Users of a dispensing stand set the height and reach of its nozzle by hand. This part joins the stand's two rods.
- Upright: 12 mm across. Arm: 10 mm across, level. They cross at right angles with their axes 20 mm apart.
- Each rod is locked by its own M5 × 20 hand screw, tightened to 0.6 N m. With its screw loosened, the rod slides and turns freely.
- The nozzle hangs up to 147 mm out along the arm, and its tip is 103 mm below the arm's axis. Neither rod may turn when the tip is pushed sideways with 3 N.
- The rods must sit without play once locked.
- Wiped with 70% ethanol.
- Yearly need: 3,000.

Each screw pushes its rod into a right-angled vee, which takes up all play whatever the clearance. At 0.6 N m an M5 screw gives about 0.6 / (0.2 × 0.005) = 600 N, or 424 N on each flank. With friction of 0.15 the upright resists 2 × 424 × 0.15 × 6 = 763 N mm, against 3 × 147 = 441. The arm resists 636 N mm, against 309.

I die-cast the body in aluminium, 50 mm long, 27 mm high and 20 mm thick. The level eyes are cored. Drilling, broaching and tapping then finish the rod seats and threads, and powder coating protects the outside.

The eyes are 14 mm across, so both rods slide freely when loose. The body leaves 5.6 mm of thread at the upright's end and 6.2 mm at the arm's. Cored pockets thin the thick places between the eyes and at the ends, and leave 1 mm at the root of the upright's vee. The two at the upright's end are 6 mm deep, which leaves 1.4 mm beside its eye. At 13 mm, the depth of the arm's pair, they would leave only 0.5 mm, and the drill might break through. A second, level eye crosses the upright's.

The part in CadQuery (millimetres):

```python
"""Cross clamp."""

from math import sqrt
import cadquery as cq

BOTH = (1, -1)
ROD_D = 12
CLAMP_D, CLAMP_T, CLAMP_ENDS, EYE_D = 27, 20, (-14, 36), 14
ARM_D = 10
ARM_X = 20
CORE_X = 11.7  # two pockets between the eyes, which leave a wall at the root of the upright's vee
ROD_EYE, ARM_EYE = -(EYE_D - ROD_D) / sqrt(2), ARM_X + (EYE_D - ARM_D) / sqrt(2)  # each rod lies in its vee


def pins(places, d, depth):
    """Round holes from the back of the clamp, d across at the mouth."""
    back = cq.Workplane("XZ", origin=(0, CLAMP_T / 2, 0))
    return back.pushPoints(places).circle(d / 2).extrude(depth, taper=2)


def eye(plane, centre, way, d=EYE_D):
    """A round hole that runs out into a vee."""
    r = d / 2
    x, y = centre + way * r / sqrt(2), r / sqrt(2)
    return (
        cq.Workplane(plane)
        .moveTo(centre + way * r * sqrt(2), 0)
        .lineTo(x, y)
        .threePointArc((centre - way * r, 0), (x, -y))
        .close()
        .extrude(CLAMP_D, both=True)
    )


def clamp_body():
    left, right = CLAMP_ENDS
    return (
        cq.Workplane("XY")
        .polyline([(left, 0), (right, 0), (right - 0.6, CLAMP_D / 2), (left + 0.6, CLAMP_D / 2)])
        .close()
        .revolve(360, (0, 0, 0), (1, 0, 0))
        .edges("%CIRCLE")
        .fillet(2.5)
        .intersect(cq.Workplane("XY").box(200, CLAMP_T, 200))
        .cut(pins([(CORE_X, a * 5.6) for a in BOTH], 5, CLAMP_T - 4))  # cored from behind
        .cut(pins([(left + 3.7, a * 6) for a in BOTH], 3.4, 6))  # shallow, to leave a wall beside the upright's eye
        .cut(pins([(right - 4, a * 6) for a in BOTH], 3.4, CLAMP_T / 2 + 3))
    )


clamp = clamp_body().cut(eye("XY", ROD_EYE, 1))
for centre, way in ((ROD_EYE, 1), (ARM_EYE, -1)):
    clamp = clamp.cut(eye("XZ", centre, way))
for end, centre in zip(CLAMP_ENDS, (ROD_EYE, ARM_EYE)):
    clamp = clamp.cut(cq.Workplane("YZ", origin=(centre, 0, 0)).circle(5 / 2).extrude(end - centre))

result = clamp
```
